- Job: closes a drone's arm clamp from above and carries the frame's upper plate.
- The arm tube measures 35 mm outside; its axis is the datum, with y across and z up.
- Below sits the clamp's lower half, its face at z = -0.5, with M3 threads at y = ±22. M3 x 20 screws with 5.5 mm heads go down into them and need at least 7 mm of thread.
- Above lies the upper plate, its underside at z = 22. Its M3 screws enter 5.5 mm deep at y = ±13.
- In the outer of an arm's two clamps, a 4 x 8 mm dowel at y = 0 runs from the plate's underside down into the tube's wall. One part serves both places.
- At full thrust the tube pushes up with 1.64 kN.
- 3,200 a year, used outdoors in spray.

The screws' length sets the ears. Their tops lie at z = 12, so a 20 mm screw reaches z = -8 and finds 7.5 mm of thread below. Each carries 820 N, about 163 MPa on its 5.03 mm² stress area.

Between the ears the block rises to the plate at z = 22, 33 mm wide. Its inner corners have a 2.4 mm radius that ends at y = 18.9, and the screw heads begin at 19.25, so they seat flat. The plate's two threads are blind, with 6.5 mm of full thread, because a through hole would break into the tube's bore. The dowel's hole is reamed.

I keep the cap 8 mm long and stop its lower face 0.5 mm above the axis, so that it clamps the tube and not the other half. One outline, seen along the tube, gives everything but the holes. It is milled from 6061 flat bar, drilled in a jig and anodised.

The part in build123d (millimetres):

```python
"""Clamp cap."""

from functools import cache
from build123d import *

UP = (Align.CENTER, Align.CENTER, Align.MIN)
SIDES = (-1, 1)
ARM_Z = 426
TUBE_D = 35
PITCH = {2.5: 0.45, 3: 0.5, 4: 0.7, 5: 0.8}
CLEAR = {2.5: 2.9, 3: 3.4, 4: 4.5}
CORE = {2.5: 2.05, 3: 2.5, 4: 3.3, 5: 4.2}


def both_sides(half):
    """A whole outline from its corners on the +x side."""
    return [*half, *[(-u, *rest) for u, *rest in reversed(half)]]


def outline(corners, plane=Plane.XY, grow=0):
    """A sketch through corners (u, v) or (u, v, radius), grown all round."""
    points = [corner[:2] for corner in corners]
    clockwise = sum(a[0] * b[1] - a[1] * b[0] for a, b in zip(points, points[1:] + points[:1])) < 0
    with BuildSketch(plane) as sketch:
        Polygon(*(points[::-1] if clockwise else points), align=None)
        for u, v, *radius in corners:
            if radius:
                fillet(sketch.vertices().sort_by_distance((u, v, 0))[0], radius[0])
        if grow:
            offset(amount=grow)
    return sketch.sketch


def hole(at, along, d, depth, sink=0):
    return {"at": at, "along": along, "d": d, "depth": depth, **({"countersink": sink} if sink else {})}


def reamed(at, along, d, depth):
    return {**hole(at, along, d, depth), "reamed": True}


def tapped(at, along, size, depth, through=False):
    """A tapped hole with depth of full thread; a blind one is drilled three pitches deeper."""
    return {**hole(at, along, CORE[size], depth + (0 if through else 3 * PITCH[size])), "tap": size, "tap_depth": depth, "through": through}


def drill(holes):
    """Takes the holes out of the part being built, those of one size together."""
    size = lambda h: (h["d"], h["depth"], h.get("tap"), h.get("tap_depth"), h.get("countersink"))
    for d, depth, tap, tap_depth, sink in dict.fromkeys(map(size, holes)):
        with Locations(*[Plane(h["at"], z_dir=h["along"]) for h in holes if size(h) == (d, depth, tap, tap_depth, sink)]):
            Cylinder(d / 2, depth, align=UP, mode=Mode.SUBTRACT)
            if tap:
                Cylinder(tap / 2, tap_depth, align=UP, mode=Mode.SUBTRACT)
            if sink:
                Cone(sink / 2, 0, sink / 2, align=UP, mode=Mode.SUBTRACT)


DECK_Z = 404
CLAMP_H = ARM_Z - DECK_Z  # from the tube's axis to either plate
CLAMP_T = 8
CLAMP_HALF = 26
CLAMP_GAP = 0.5
CLAMP_SCREW_Y, CLAMP_EAR, CAP_TOP_HALF, CAP_SCREW_Y = 22, 12, 16.5, 13
DOWEL_D, DOWEL_L = 4, 8  # in the outer clamp's saddle and cap: they set the root tube's roll and reach, and carry its moment into the plates


def half_clamp(corners, bore):
    """Half of a split clamp, seen along the tube: the outline (y, z) less the tube."""
    with BuildSketch(Plane.YZ) as section:
        add(outline(corners))
        Circle(bore / 2, mode=Mode.SUBTRACT)
    return section.sketch


def clamp_cap_sketch():
    return half_clamp(both_sides([(CLAMP_HALF, CLAMP_GAP), (CLAMP_HALF, CLAMP_EAR), (CAP_TOP_HALF, CLAMP_EAR, 2.4), (CAP_TOP_HALF, CLAMP_H, 1)]), TUBE_D)


DOWEL_HOLES = {side: reamed((0, 0, side * CLAMP_H), (0, 0, -side), DOWEL_D, DOWEL_L) for side in SIDES}
CLAMP_CAP_HOLES = [*[hole((0, side * CLAMP_SCREW_Y, CLAMP_EAR), (0, 0, -1), CLEAR[3], CLAMP_EAR) for side in SIDES],
                   *[tapped((0, side * CAP_SCREW_Y, CLAMP_H), (0, 0, -1), 3, 6.5) for side in SIDES], DOWEL_HOLES[1]]


@cache
def make_clamp_cap():
    with BuildPart() as cap:
        extrude(clamp_cap_sketch(), amount=CLAMP_T / 2, both=True)
        drill(CLAMP_CAP_HOLES)
    return cap.part


result = make_clamp_cap()
```
